A servo lies in a pocket in the side of a tail fin and needs a removable cover that restores the fin's surface. The datum is the servo's axis, which runs upright; the case's outer face is 5 mm from the fin's middle plane. The case reaches from 23 mm aft to 7 mm forward and from 4 to 36 mm up, with 6 mm ears at both ends. Its lead leaves at the top and needs 10 mm there. An arm 2 mm thick stands out sideways at height zero and swings ±25°. The fin's surface is 6.3 mm from the middle plane at 30 mm aft, and 9.8 mm at 14 mm forward. The opening may be up to 50 mm long and 65 mm high. Suction is under 2 N. 60 a year, outdoors.

This cover is a wedge: flat inside against the servo, and curved outside like the fin. Its thickness runs from 1.3 mm at the rear edge to 4.8 mm at the front. Powder-printed PA12 gives both faces without a tool, and it is painted with the fin's colour.

It is 44 mm long and 58 mm high with 3.5 mm corners. That covers the ears and leaves 10 mm above the case for the lead.

The arm passes a slot, 20 mm long and 5.6 mm high, which leaves 1.8 mm above and below it. Two 2.2 mm screws stand 8 mm behind the axis, one below the arm and one above the case, so neither meets the servo. Their seats leave 1.2 mm of nylon under the heads, which then lie below the surface. With under 2 N of suction, two small screws are enough.

The part in build123d (millimetres):

```python
"""Rudder servo cover right. x runs forward, y to port and z up; the servo's axis stands at x = -990, y = -462, and the arm's height zero is z = 430."""

import functools
import math
from build123d import *

SEAM = 0.08  # part of foil's default edge; the fin has its own, TAIL_EDGE
CUTTER_R = 3.5  # radius of the cover's corners
CLEAR = {2.2: 2.5, 2.9: 3.2, 3: 3.4, 4: 4.5, 5: 5.5, 6: 6.6}  # clearance holes
SKIN = 1.2
CAMBER = 0.015
LINK_L = 44
SERVO_T = 10
COVER_X = (-30, 14)
COVER_Y = (-12, 46)
COVER_SEAT = 1.2
COVER_SCREW_X = -8
COVER_SCREW_YS = (-8, 41.5)
BOOM_Y = 462
TAIL_Z = 588
TAIL_HINGE_X = -1034
TAIL_EDGE = 0.6
CORNER_R = 28
VENTRAL = [(-1030, 298, 40, 7), (-985, 318, 84, 13), (-915, 350, 149, 20), (-893, 385, 170, 22)]
FIN_TOP = (-948, TAIL_Z - CORNER_R, 118, 16.5)
RUDDER_ARM_Z = 430
CUT = Mode.SUBTRACT


def rod(start, way, d, length):
    return Solid.make_cylinder(d / 2, length, Plane(start, z_dir=way))


def slab(xs, ys, zs):
    return Solid.make_box(abs(xs[1] - xs[0]), abs(ys[1] - ys[0]), abs(zs[1] - zs[0]), Plane((min(xs), min(ys), min(zs))))


def curve(points):
    return Edge.make_spline(points, parameters=list(range(len(points))))


def closed(*runs):
    """Curves through each run of points, joined end to end by straight lines."""
    edges = []
    for run, after in zip(runs, runs[1:] + runs[:1]):
        if len(run) > 1:
            edges.append(curve(run))
        if (run[-1] - after[0]).length > 1e-6:
            edges.append(Edge.make_line(run[-1], after[0]))
    return Wire(edges)


def foil(section, s, camber=CAMBER, edge=SKIN + SEAM):
    """A point of a four-digit aerofoil: s runs from -1 at the trailing edge below, round the nose, to 1 above."""
    nose, chord, thick = section
    u = s * s
    half = 5 * thick * (0.2969 * abs(s) - 0.126 * u - 0.3516 * u ** 2 + 0.2843 * u ** 3 - 0.1036 * u ** 4) + edge * u
    return Vector(nose - u * chord, 0, math.copysign(half, s) + 4 * camber * chord * u * (1 - u))


def foil_run(section, s0, s1, inset=0.0, count=24, **shape):
    points = []
    for k in range(count + 1):
        s = s0 + (s1 - s0) * k / count
        along = (foil(section, s + 1e-4, **shape) - foil(section, s - 1e-4, **shape)).normalized()
        points.append(foil(section, s, **shape) - Vector(along.Z, 0, -along.X) * inset)
    return points


def foil_wire(section, inset=0.0, end=None, **shape):
    """The outline in the xz plane, cut off at x = end."""
    s = 1 if end is None else math.sqrt((section[0] - end) / section[1])
    return closed(foil_run(section, -s, s, inset, **shape))


def cover_block(ys=COVER_Y, play=0.0):
    with BuildPart() as part:
        with BuildSketch(Plane((sum(COVER_X) / 2, sum(ys) / 2, -SERVO_T / 2))):
            RectangleRounded(COVER_X[1] - COVER_X[0] + 2 * play, ys[1] - ys[0] + 2 * play, CUTTER_R + play)
        extrude(amount=-15)
    return part.part


def cover_holes(ys=COVER_SCREW_YS):
    """The arm's slot, and the screws' holes with their seats."""
    seat = -SERVO_T / 2 - COVER_SEAT
    return [slab((-10, 10), (-2.8, 2.8), (-20, 0)),
            *(rod((COVER_SCREW_X, y, z), (0, 0, -1), d, 20) for y in ys for z, d in ((0, CLEAR[2.2]), (seat, 4.8)))]


PLAIN = dict(camber=0, edge=TAIL_EDGE)
RUDDER_SERVO = Pos(TAIL_HINGE_X + LINK_L, -BOOM_Y, RUDDER_ARM_Z) * Rot(90, 0, 0)  # in the starboard fin


def tail_cover(body, place):
    with BuildPart() as part:
        add(place * cover_block())
        add(body, mode=Mode.INTERSECT)
        add([place * hole for hole in cover_holes()], mode=CUT)
    return part.part


def fin_at(z):
    (x0, z0, c0, t0), (x1, z1, c1, t1) = VENTRAL[-1], FIN_TOP
    return tuple(a + (b - a) * (z - z0) / (z1 - z0) for a, b in ((x0, x1), (c0, c1), (t0, t1)))


def level(z):
    """Lays a section level in the starboard fin."""
    return Pos(0, -BOOM_Y, z) * Rot(90, 0, 0)


def fin_blade():
    return Solid.make_loft([level(z) * foil_wire(fin_at(z), **PLAIN) for z in (VENTRAL[-1][1], FIN_TOP[1])], ruled=True)


@functools.cache
def make_rudder_servo_cover_right():
    return tail_cover(fin_blade(), RUDDER_SERVO)


result = make_rudder_servo_cover_right()
```
